Sheets of this shape make up the 15 mm magnetic core of a small three-phase outrunner that works under water, with 860,000 needed a year. The core slides on an 8 mm tube that has a flat 3.6 mm from its axis, and is bonded there; outside it turn twelve magnets on a 22.65 mm inner diameter, and the gap must hold 0.3 mm of resin and about as much water. It carries nine coils of 16 turns of 0.45 mm wire, wound by a flyer over a 0.15 mm insulating coat, each tooth takes 41 µWb, the field changes at up to about 800 Hz, and the sheets must hold together before winding.

At 800 Hz solid iron would overheat, so the core is built of 0.35 mm electrical steel: 43 sheets make 15.05 mm. This number of sheets calls for a progressive die.

The outside is 21.4 mm, which leaves 0.62 mm to the magnets for resin and water. Each of the nine teeth is 2 mm wide: 41 µWb through 2 × 15.05 mm is 1.4 T. The yoke carries half of that in about 1.2 mm at its narrowest, or 1.1 T. The slot mouths are 1.8 mm; inside the coat 1.5 mm stays open, ample for 0.45 mm wire.

The bore follows the tube and its flat with 0.03 mm for glue, so the flat takes the torque. Three half-sheared pegs, 0.8 mm across and 0.15 mm high, press into pits 0.01 mm smaller in the next sheet. With pegs on every sheet, the die would lock each core to the next one too. In the lowest of every 43 sheets it therefore pierces three 0.79 mm holes right through, in place of pegs and pits, and so delivers separate, locked stacks. The program builds both sheets; its result is the one with pegs, of which each core takes 42. The pegs sit in the yoke in line with teeth, where the iron is widest.

CAD program (FreeCAD, mm):

```python
"""Stator lamination. Its pegs point to -Z, and go into the pits of the next sheet."""

import math
import FreeCAD as App
import Part
from FreeCAD import Vector

TUBE_D = 8
TUBE_FLAT = 3.6
TEETH = 9
LAMINATION_T = 0.35
STATOR_D, YOKE_D, TOOTH_W, SHOE_FROM, SLOT_MOUTH, SLOT_CORNER_R = 21.4, 10.6, 2, 9.8, 1.8, 0.2
LOCKS, LOCK_D, LOCK_H, LOCK_AT, LOCK_TIGHT = 3, 0.8, 0.15, 4.8, 0.01  # half-sheared pegs, by which the die stacks the sheets
BOND = 0.03  # glue line
FIRST_TOOTH = 180  # degrees from +X: a tooth stands opposite the flat, and with its two neighbours faces the winding's three leads


def slot_outline(coat=0):
    """One slot between two teeth, about the x axis, bare or inside its coat; its mouth runs out past the rim."""
    half_pitch, mouth = math.radians(180 / TEETH), SLOT_MOUTH / 2 - coat
    along, across = math.cos(half_pitch), math.sin(half_pitch)
    on_tooth = lambda u, v: (u * along + v * across, u * across - v * along)
    flank, shoe = TOOTH_W / 2 + coat, SHOE_FROM - coat
    root = math.sqrt((YOKE_D / 2 + coat) ** 2 - flank ** 2)
    side = [on_tooth(root, flank), on_tooth(shoe, flank), on_tooth(shoe, (shoe * across - mouth) / along), (STATOR_D / 2 + 0.4, mouth)]
    return [(x, -y) for x, y in side] + side[::-1]


def stator_bore():
    """The tube with its flat, and a glue line round it."""
    bore = Part.makeCylinder(TUBE_D / 2 + BOND, LAMINATION_T)
    return bore.cut(Part.makeBox(TUBE_D, TUBE_D, LAMINATION_T, Vector(TUBE_FLAT + BOND, -TUBE_D / 2, 0)))


def stator_slot():
    points = [Vector(x, y, 0) for x, y in slot_outline()]
    slot = Part.Face(Part.makePolygon(points + points[:1])).extrude(Vector(0, 0, LAMINATION_T))
    corners = [points[k] + Vector(0, 0, LAMINATION_T / 2) for k in (0, 1, -2, -1)]
    edges = [e for e in slot.Edges if any(e.CenterOfMass.distanceToPoint(c) < 1e-4 for c in corners)]
    return slot.makeFillet(SLOT_CORNER_R, edges)


def make_lamination(lowest=False):
    """The lowest sheet of a core has holes right through, in place of pegs and pits, so that it doesn't lock to the next core."""
    origin, axis = Vector(0, 0, 0), Vector(0, 0, 1)
    slot = stator_slot()
    slots = [slot.rotated(origin, axis, FIRST_TOOTH + (k + 0.5) * 360 / TEETH) for k in range(TEETH)]
    lamination = Part.makeCylinder(STATOR_D / 2, LAMINATION_T).cut([stator_bore()] + slots)

    pit_h = LAMINATION_T if lowest else LOCK_H
    pegs, pits = [], []
    for k in range(LOCKS):
        angle = math.radians(FIRST_TOOTH + k * 360 / LOCKS)
        x, y = LOCK_AT * math.cos(angle), LOCK_AT * math.sin(angle)
        pegs.append(Part.makeCylinder(LOCK_D / 2, LOCK_H, Vector(x, y, -LOCK_H)))
        pits.append(Part.makeCylinder((LOCK_D - LOCK_TIGHT) / 2, pit_h, Vector(x, y, LAMINATION_T - pit_h)))
    if not lowest:
        lamination = lamination.multiFuse(pegs).removeSplitter()
    return lamination.cut(pits)


result = make_lamination()
Part.show(result)
```
